When a meter is out, this wall must keep hands from the sealed service cables to its right; 3,000 outdoor cabinets a year need one. With x from the left side, y from the covers' face, z from the lower edge, its column face is x 404.5, between a gutter at y 17.5 and the back at y 192.5 (screws and studs at x 434, z 107/222/280/590/730/858), and between the floor at z 5.5, whose rear rim rises to z 19 and front rim, open only at x 402.5–427, to z 24, and the cap's lip at z 971.5, under which it slides in, beside a baffle that hangs from the cap to z 960.5. Trays take M5 screws at y 50/150, z 204.5/902.3 and y 30/50, z 445.1/673.7. Live buses cross at z 415–455 and 510–550, behind y 156, needing 12.7 mm of air, their base reaches z 574, and an earthed bus lies at z 320–360. In the column the lower live bus steps forward to y 147.5 by x 391, where a live riser stands at x 350.5–390.5, y 137.5–147.5, from z 347.5 up; its lowest support reaches x 403 at z 347.5–375.5. Wires are tied at y 75, z 330/440/570/690 and y 135, z 265; the floor needs support at x 415, y 172. The gutter and three socket supports, at y 41–64 and z 314/542.6/771.2, are spot-welded to the wall before it is coated.

To shut off the service side the wall runs from just above the floor to z 969, which still lets it slide in 2.5 mm below the cap's lip. The cap's baffle overlaps it by 8.5 mm and shuts the gap above. It is 1.5 mm galvanised steel, punched on a turret, bent and powder coated, as 3,000 a year calls for no die.

The front flange backs the gutter and the rear one takes the screws and earth studs. Round the studs, at z 280 and 590, both its faces are masked 16 mm across, as powder there would break the earth path.

All three buses pass through one window, from z 315 to 577 and open to the back, so the wall can be fitted from the front after them. Its front edge, at y 132, stays 18 mm from the nearest live bus in it, and its top clears the buses' base by 3 mm. Above it the wall passes the live riser at 14 mm. The riser, its support and the buses' base leave no gap in the window for the 50 mm ball that stands for a hand.

At the foot a tab 24 mm long is bent onto the floor and riveted, which stiffens the floor there. The rear corner is notched to z 25, over the floor's rear rim and, as the wall slides in, 1 mm over its front one.

Five small bridges, pressed 3.5 mm out of the sheet, hold the wires' ties without any loose clips.

The model, in CadQuery:

```python
"""Right barrier. Shuts off the service side. Its sole is riveted to the floor, which it stiffens.

X starts at the covers' seam, 411 from the cabinet's left side; y and z are the cabinet's.
"""

import cadquery as cq

DEPTH = 194
SHEET = 1.5  # 16 gauge; inside bend radii are one thickness
BEND = 2 * SHEET  # outside radius
BACK_Y = DEPTH - SHEET
CLEAR = {4: 4.5, 5: 5.5, 6: 6.6, 8: 9, 10: 10.5}
PLAY = 0.5  # between sheet pieces that pass each other
FLOOR_Z = 4
FLOOR_FRONT = 20
FLOOR_SIDE_Y = (26, BACK_Y - 5)
METER_PITCH, METER_LOW, METER_SILL = 228.6, 314, 121  # sill: from a meter's centre down to its cover's edge
METER_Z = [METER_LOW + k * METER_PITCH for k in range(3)]
COLUMN_FOOT = METER_LOW - METER_SILL
COLUMN_HEAD = COLUMN_FOOT + len(METER_Z) * METER_PITCH
GUTTER_IN = 6.5
GUTTER_OUT = 14
GUTTER_Y = 17.5
GUTTER_TOP = 969
BARRIER_FOOT, BARRIER_SCREW, BARRIER_HOLE, RIGHT_SCREW_Z = 30, 23, 7, (107, 222, 730, 858)
RIGHT_STUD_Z = (280, 590)
SOLE_L, SOLE_Y = 24, 172  # the tab on the floor, clear of the locknut of a 4 in service conduit beside it
SOLE_RIVET = ((GUTTER_OUT - GUTTER_IN) / 2, SOLE_Y)
END_SCREW_Y = (50, 150)
END_SCREW_H = 11.5
END_Z = (COLUMN_FOOT, COLUMN_HEAD + 12)
DIVIDER_Z = [END_Z[1] - k * METER_PITCH for k in (2, 1)]
DIVIDER_SCREW_Y = (30, 50)
END_SCREW_AT = [(y, z + END_SCREW_H) for y in END_SCREW_Y for z in END_Z]
DIVIDER_SCREW_AT = [(y, z + END_SCREW_H) for y in DIVIDER_SCREW_Y for z in DIVIDER_Z]
BUS_WINDOW_Y, BUS_WINDOW_Z = 132, (315, 577)  # one window round all three buses
TIE_Y, TIE_Z, TIE_L, TIE_W, TIE_H = 75, (330, 440, 570, 690), 20, 4, 3.5  # bridges for the neutral wires' ties
LOW_TIE = (135, 265)  # and a level one, which keeps the wires 80 below the risers
RIVET_HOLE = 5


def tie_bridge(x):
    """An upright bridge that rises from the face at x, centred on y = z = 0."""
    return (
        cq.Workplane("XZ")
        .polyline([
            (x, -TIE_L / 2),
            (x - TIE_H, TIE_H - TIE_L / 2),
            (x - TIE_H, TIE_L / 2 - TIE_H),
            (x, TIE_L / 2),
        ])
        .close()
        .extrude(TIE_W / 2, both=True)
    )


def tie_bridges(x):
    """All the bridges, in their places."""
    bridges = tie_bridge(x).rotate((0, 0, 0), (1, 0, 0), 90).translate((0, *LOW_TIE))
    for z in TIE_Z:
        bridges = bridges.add(tie_bridge(x).translate((0, TIE_Y, z)))
    return bridges.combine()


floor = FLOOR_Z + SHEET

barrier = (
    cq.Workplane("XY", origin=(0, 0, floor + BEND))
    .moveTo(BARRIER_FOOT, BACK_Y)
    .lineTo(BEND - GUTTER_IN, BACK_Y)
    .tangentArcPoint((-BEND, -BEND))
    .lineTo(-GUTTER_IN, GUTTER_Y + BEND)
    .tangentArcPoint((BEND, -BEND))
    .lineTo(GUTTER_OUT, GUTTER_Y)
    .line(0, SHEET)
    .lineTo(BEND - GUTTER_IN, GUTTER_Y + SHEET)
    .tangentArcPoint((-SHEET, SHEET))
    .lineTo(SHEET - GUTTER_IN, BACK_Y - BEND)
    .tangentArcPoint((SHEET, SHEET))
    .lineTo(BARRIER_FOOT, BACK_Y - SHEET)
    .close()
    .extrude(GUTTER_TOP - floor - BEND)
)

sole = (
    cq.Workplane("XZ", origin=(0, SOLE_Y + SOLE_L / 2, 0))
    .moveTo(-GUTTER_IN, floor + 2 * BEND)
    .lineTo(-GUTTER_IN, floor + BEND)
    .tangentArcPoint((BEND, -BEND))
    .lineTo(GUTTER_OUT, floor)
    .line(0, SHEET)
    .lineTo(BEND - GUTTER_IN, floor + SHEET)
    .tangentArcPoint((-SHEET, SHEET))
    .lineTo(SHEET - GUTTER_IN, floor + 2 * BEND)
    .close()
    .extrude(SOLE_L)
)

rivet_hole = (
    cq.Workplane("XY", origin=(0, 0, floor))
    .pushPoints([SOLE_RIVET])
    .circle(RIVET_HOLE / 2)
    .extrude(SHEET)
)
back_holes = (
    cq.Workplane("XZ", origin=(0, BACK_Y, 0))
    .pushPoints([(BARRIER_SCREW, z) for z in RIGHT_SCREW_Z + RIGHT_STUD_Z])
    .circle(BARRIER_HOLE / 2)
    .extrude(SHEET)
)
side_holes = (
    cq.Workplane("YZ", origin=(-GUTTER_IN, 0, 0))
    .pushPoints(END_SCREW_AT + DIVIDER_SCREW_AT)
    .circle(CLEAR[5] / 2)
    .extrude(SHEET)
)

bus_window = cq.Workplane("XY", origin=(-GUTTER_IN, BUS_WINDOW_Y, BUS_WINDOW_Z[0])).box(
    BARRIER_FOOT + GUTTER_IN, BACK_Y - BUS_WINDOW_Y, BUS_WINDOW_Z[1] - BUS_WINDOW_Z[0], centered=False
)
# clears the floor's rims
rim_notch = cq.Workplane("XY", origin=(-GUTTER_IN, FLOOR_SIDE_Y[1], 0)).box(
    BARRIER_FOOT + GUTTER_IN, BACK_Y - FLOOR_SIDE_Y[1], FLOOR_Z + FLOOR_FRONT + 2 * PLAY, centered=False
)

result = (
    barrier.union(sole)
    .cut(rivet_hole)
    .cut(back_holes)
    .cut(side_holes)
    .cut(bus_window)
    .cut(rim_notch)
    .union(tie_bridges(-GUTTER_IN))
    .cut(tie_bridges(SHEET - GUTTER_IN))
)
```
